This pin joins a cylinder's rod fork to the crank of a tilting arm, and the crank turns 45° in the fork at each stroke under 157 N. The fork is 16 mm wide over its ears with an 8 mm bore, and the crank's 7.9 mm tang, also bored 8 mm, fills the gap between them; in its swing the joint passes through a slot in a deck, whose edges stand 6 mm from one outer face of the fork and 13 mm from the other. It must come out for service without pressing, and four are made a year.

A slot edge only 6 mm from one fork face rules out a tall head or a nut there. The pin therefore has a flat head, 12 mm across and 2.5 mm high, on that side. On the other side a snap ring holds it.

The shank is 7.96 mm, so it slides into the 8 mm bores by hand. The groove starts 16.2 mm under the head. It is 0.75 mm wide and 6 mm across, for a DIN 6799 ring of size 6, which is 0.7 mm thick. That leaves 16.2 + 0.75 - 0.7 - 16 = 0.25 mm of end play on the 16 mm fork. The pin ends 3 mm beyond the groove's start, with a chamfer to find the bores.

Two sections share the load: 157 / (2 x 49.8) = 1.6 MPa. Strength decides nothing here; C45, turned and nickelled, is chosen for wear and rust.

The part in CadQuery (millimetres):

```python
"""Clevis pin."""

import cadquery as cq

PIN_D = 8
TANG_T = 8

PIN_HEAD = (12, 2.5)
PIN_GROOVE = (2 * TANG_T + 0.2, 0.75, 6)  # from the head, wide, across: DIN 6799 size 6

r, (at, wide, d), (head, high) = PIN_D / 2 - 0.02, PIN_GROOVE, PIN_HEAD

result = (
    cq.Workplane("XZ")
    .polyline(
        [
            (0, -high),
            (head / 2, -high),
            (head / 2, 0),
            (r, 0),
            (r, at),
            (d / 2, at),
            (d / 2, at + wide),
            (r, at + wide),
            (r, at + 2.5),
            (r - 0.5, at + 3),
            (0, at + 3),
        ]
    )
    .close()
    .revolve(360, (0, 0, 0), (0, 1, 0))
)
```
